- Front caster wheel of an 11.9 kg lawn robot. It rolls freely and swivels on the spot.
- Axle: 8 mm, 40 mm above the ground.
- Bearings: two 608 (8 × 22 × 7 mm), with a spacer 16 mm long between their inner rings, so 30 mm over both.
- Fork: 32.2 mm between its legs at the axle, 31.3 mm at the wheel's top; its crown is 45 mm above the axle. A 1 mm shim sits on each side of the bearings.
- Load: up to 60 N, half the mower's weight.
- Soil, wet clippings and sun; it must not cut into the turf as it swivels.
- Quantity: 24,000 a year.

The axle height fixes the radius at 40 mm; what is left to choose is how the load gets from tread to bearings. A 3 mm web in the middle plane does it, with six ribs on each side, 1.8 mm thick. The wheel is the same both ways, so the mould parts in that plane and each half releases freely.

The tread is crowned, 40 mm in the middle and 38.2 mm near the edges, so the edges stay out of the turf when the wheel turns on the spot. The rim is 28 mm wide, which leaves 1.6 mm to each fork leg at the top.

PA6-GF30 holds a bearing without a metal sleeve. The two seats are bored to 21.96 mm, a light press for a 22 mm bearing, and each ends at a shoulder 7 mm below the hub's face.

The model, in CadQuery:

```python
"""Caster wheel. The origin is in its middle, 40 above the ground in use; the axle, level in use, lies along z."""

import math
import cadquery as cq

DRAFT = math.tan(math.radians(0.7))  # of the ribs
CASTER_R = 40
CASTER_W = 30
CASTER_SEAT = 21.96  # for a 608 bearing
CASTER_BEARING = (8, 22, 7)


def rib(a, b, t, tip, root, draft=DRAFT):
    """A drafted wall along x from a to b, t thick at its tip."""
    g = draft * abs(root - tip)
    return (
        cq.Workplane("XY", origin=((a + b) / 2, 0, root))
        .rect(b - a + 2 * g, t + 2 * g)
        .workplane(offset=tip - root)
        .rect(b - a, t)
        .loft(ruled=True)
    )


half, (_, od, width), r = CASTER_W / 2, CASTER_BEARING, CASTER_R
profile = [
    (r - 1.8, half - 2),
    (r - 2.6, half - 1),
    (r - 3.8, half - 1),
    (r - 4.1, 1.5),
    (od / 2 + 2.7, 1.5),
    (od / 2 + 2.4, half),
    (od / 2 + 0.4, half),
    (CASTER_SEAT / 2, half - 0.5),
    (CASTER_SEAT / 2, half - width),
    (od / 2 - 1.7, half - width),
    (od / 2 - 1.85, 0),
]  # seats for 608 bearings
wheel = (
    cq.Workplane("XZ")
    .polyline(profile + [(x, -z) for x, z in reversed(profile[:-1])])
    .threePointArc((r, 0), profile[0])
    .close()
    .revolve(360, (0, 0, 0), (0, 1, 0))
)

upper = rib(od / 2 + 2, r - 3.2, 1.8, half - 3, 1)
lower = upper.mirror("XY")
for k in range(6):
    for wall in (upper, lower):
        wheel = wheel.union(wall.rotate((0, 0, 0), (0, 0, 1), 30 + 60 * k))

result = wheel
```
